- Shuts the top of a robot's cable tube against spatter and dust. It turns ±165° with the turret, while tube and cables come up from the fixed base.
- Datum: tube axis, turret face z 0.
- Tube: Ø50, with a bush ending at z 7. Around it a shaft seal, Ø65, lies with its face at z −1.
- Turret: two M5 threads at x ±42. A motor stands from y 30 outward.
- A steel clamp plate with a Ø58.6 opening presses from above.
- Cables and a gas hose, Ø (x, y): 6 (17.5, −2.5); 9 (15, 6.5); 9 (7, 14.5); 6 (−3, 17.5); 4 (−10.5, 15.5); 12 (−13.5, −4); 6 (−13.5, 7); 12 (−2.5, 6.5); 13 (6.5, −5.5); 10 (−3.5, −15); 4 (−12.5, −14).
- 300 a year.

Hot spatter and moving cables call for a rubber that does not readily burn, so I mould it from chloroprene.

It is a cap 14 mm high, 13 of them above the turret face, and Ø58 outside, with 2.5 mm walls. That leaves about 1.5 mm beside the fixed tube and 3 mm above its bush. The lower rim stands on the seal's face.

Each cable has its own hole in the 3 mm roof, exactly its diameter. The rubber wipes the cable but lets it twist. At least 1.8 mm of rubber remains between holes. The cables are laid first, so the boot is opened afterwards by knife cuts.

A 3 mm flange with two ears takes the M5 screws under the clamp plate. It is cut flat at y 29.5, half a millimetre short of the motor.

CAD program (build123d, mm):

```python
"""J1 boot. It opens along knife cuts to go round the laid cables; they are left off"""

import math
from typing import NamedTuple
from build123d import *

WAYS = {"+X": (1, 0, 0), "-X": (-1, 0, 0), "+Y": (0, 1, 0), "-Y": (0, -1, 0), "+Z": (0, 0, 1), "-Z": (0, 0, -1)}
PITCH = {3: 0.5, 4: 0.7, 5: 0.8, 6: 1, 8: 1.25, 10: 1.5, 12: 1.75, 16: 2}
TAP_DRILL = {3: 2.5, 4: 3.3, 5: 4.2, 6: 5, 8: 6.8, 10: 8.5, 12: 10.2, 16: 14}
CLEAR = {3: 3.4, 4: 4.5, 5: 5.5, 6: 6.6, 8: 9, 10: 11, 12: 13.5, 16: 17.5}
CENTRE = [(0, 0)]


def grid(across, along):
    return [(u, v) for u in across for v in along]


def about(size, middle=0):
    return middle - size / 2, middle + size / 2


def spot(way, level, point=(0, 0)):
    """A place on a face that looks along way, its z pointing out; point holds the other two coordinates in x, y, z order."""
    origin = list(point)
    origin.insert("XYZ".index(way[1]), level)
    return Location(Plane(origin, (0, 1, 0) if way[1] == "X" else (1, 0, 0), WAYS[way]))


class Holes(NamedTuple):
    """Like holes in one face: lead is the chamfer at the mouth; a thread's depth is its full-thread length, and fine its pitch if that is not the coarse one."""

    way: str
    level: float
    points: list
    d: float
    depth: float
    lead: float = 0
    thread: bool = False
    through: bool = False
    fine: float = 0

    def places(self, lift=0):
        return [spot(self.way, self.level, point) * Pos(0, 0, lift) for point in self.points]

    @property
    def pitch(self):
        return self.fine or PITCH[self.d]

    @property
    def tap_drill(self):
        return self.d - self.fine if self.fine else TAP_DRILL[self.d]

    @property
    def drilled(self):
        return self.depth if self.through or not self.thread else self.depth + math.ceil(3 * self.pitch)


def tapped(way, level, points, m, depth, through=False):
    return Holes(way, level, points, m, depth, thread=True, through=through)


TRUNK = {"welding 1": (12, 40), "gas": (6, 90), "welding 2": (12, 140), "power": (13, 236), "signal": (10, 320), "arm earth": (4, 358)}
FOOT = 300
TRUNK_IN_J1 = {"welding 1": (-13.5, -4), "gas": (-13.5, 7), "welding 2": (-2.5, 6.5), "power": (6.5, -5.5), "signal": (-3.5, -15), "arm earth": (-12.5, -14)}
IN_J1 = {"J2 encoder": (6, (17.5, -2.5)), "J2 power": (9, (15, 6.5)), "J1 power": (9, (7, 14.5)), "J1 encoder": (6, (-3, 17.5)), "turret earth": (4, (-10.5, 15.5)),
         **{name: (TRUNK[name][0], at) for name, at in TRUNK_IN_J1.items()}}
PAD_TOP = 300
SEAL_J1 = (50, 65, 8)
J1_SEAL_SEAT = Holes("+Z", PAD_TOP, CENTRE, SEAL_J1[1], SEAL_J1[2] + 1, 0.5)
BOOT_D, BOOT_WALL, BOOT_H, BOOT_ROOF, BOOT_FLANGE, BOOT_EAR, BOOT_FLAT = 58, 2.5, 13, 3, 3, 14, 29.5
BOOT_THREADS = tapped("+Z", PAD_TOP, grid((-42, 42), [0]), 5, 8)
TUBE_BOSS_D = 70


def turned(outside, inside=None, mode=Mode.ADD, axis="Z", centre=(0, 0)):
    """Revolves what lies between two (radius, length) outlines."""
    inside = inside or [(0, outside[0][1]), (0, outside[-1][1])]
    points = list(dict.fromkeys([*outside, *inside[::-1]]))
    place = spot("+" + axis, 0, centre)
    section = Face(Wire.make_polygon([(r, 0, z) for r, z in points]))
    revolve(section.moved(place), Axis(place), mode=mode)


def laid(sketch, axis, level):
    """The sketch's faces on the plane across axis; its two coordinates follow x, y, z order."""
    plane = {"X": Plane.YZ.offset(level), "Y": Plane.XZ.offset(-level), "Z": Plane.XY.offset(level)}[axis]
    return [face.moved(plane.location) for face in sketch.faces()]


def slab(sketch, axis, start, end, draft=0, mode=Mode.ADD, rounds=(0, 0)):
    """Extrudes a sketch from one level to another; with draft it narrows on the way; rounds are the radii of the edges at its two ends."""
    way = Vector(WAYS[("+" if end > start else "-") + axis])
    prisms = [Solid.extrude(face, way * abs(end - start)) for face in laid(sketch, axis, start)]
    if draft:
        parting = Plane(Vector(WAYS["+" + axis]) * start, z_dir=way)
        prisms = [prism.draft([face for face in prism.faces() if abs(face.normal_at().dot(way)) < 0.5], parting, draft) for prism in prisms]
    for level, radius in zip((start, end), rounds):
        prisms = [prism.fillet(radius, edges_on(prism, axis, level)) if radius else prism for prism in prisms]
    add(prisms, mode=mode)


def discs(d, points=CENTRE):
    with BuildSketch() as sketch:
        with Locations(*points):
            Circle(d / 2)
    return sketch.sketch


def oblong(u, v, radius=0):
    """A rectangle between two pairs of coordinates."""
    with BuildSketch() as sketch:
        with Locations((sum(u) / 2, sum(v) / 2)):
            Rectangle(abs(u[1] - u[0]), abs(v[1] - v[0]))
        if radius:
            fillet(sketch.vertices(), radius)
    return sketch.sketch


def corners(sketch):
    """The vertices at which the outline kinks."""
    ends = [(edge @ t, edge % t) for edge in sketch.edges() for t in (0, 1)]
    meeting = lambda vertex: [way for point, way in ends if (point - Vector(vertex)).length < 1e-4]
    return [vertex for vertex in sketch.vertices() if len(pair := meeting(vertex)) == 2 and pair[0].cross(pair[1]).length > 0.02]


def edges_on(part, axis, level):
    """The outer edges of the flat faces that lie across axis at level."""
    across = getattr(Axis, axis)
    return [edge for face in part.faces().filter_by(across).filter_by_position(across, level - 0.01, level + 0.01) for edge in face.outer_wire().edges()]


def boot_flange():
    """The outline of the boot's flange and of its clamp."""
    with BuildSketch() as flange:
        Circle(TUBE_BOSS_D / 2)
        SlotCenterPoint(CENTRE[0], BOOT_THREADS.points[0], BOOT_EAR)
        fillet(corners(flange), 4)
        add(oblong(about(FOOT), (BOOT_FLAT, FOOT)), mode=Mode.SUBTRACT)
        add(discs(CLEAR[5], BOOT_THREADS.points), mode=Mode.SUBTRACT)
    return flange.sketch


BOOT_RIM = SEAL_J1[2] - J1_SEAL_SEAT.depth  # it stands on the J1 seal's face


def boot_room():
    """The hollow over the tube's end, and a hole for each cable, which wipes the cable and lets it twist."""
    r = BOOT_D / 2 - BOOT_WALL
    with BuildPart() as room:
        turned([(r + 0.2, BOOT_RIM), (r - 0.2, BOOT_H - BOOT_ROOF)])
        for d, at in IN_J1.values():
            slab(discs(d, [at]), "Z", BOOT_H - BOOT_ROOF, BOOT_H)
    return room.part


r = BOOT_D / 2
with BuildPart() as boot:
    turned([(r, BOOT_RIM), (r, BOOT_FLANGE), (r - 0.3, BOOT_H)])
    fillet(boot.edges().group_by(Axis.Z)[-1], 2)
    slab(boot_flange(), "Z", 0, BOOT_FLANGE)
    add(boot_room(), mode=Mode.SUBTRACT)

result = boot.part
```
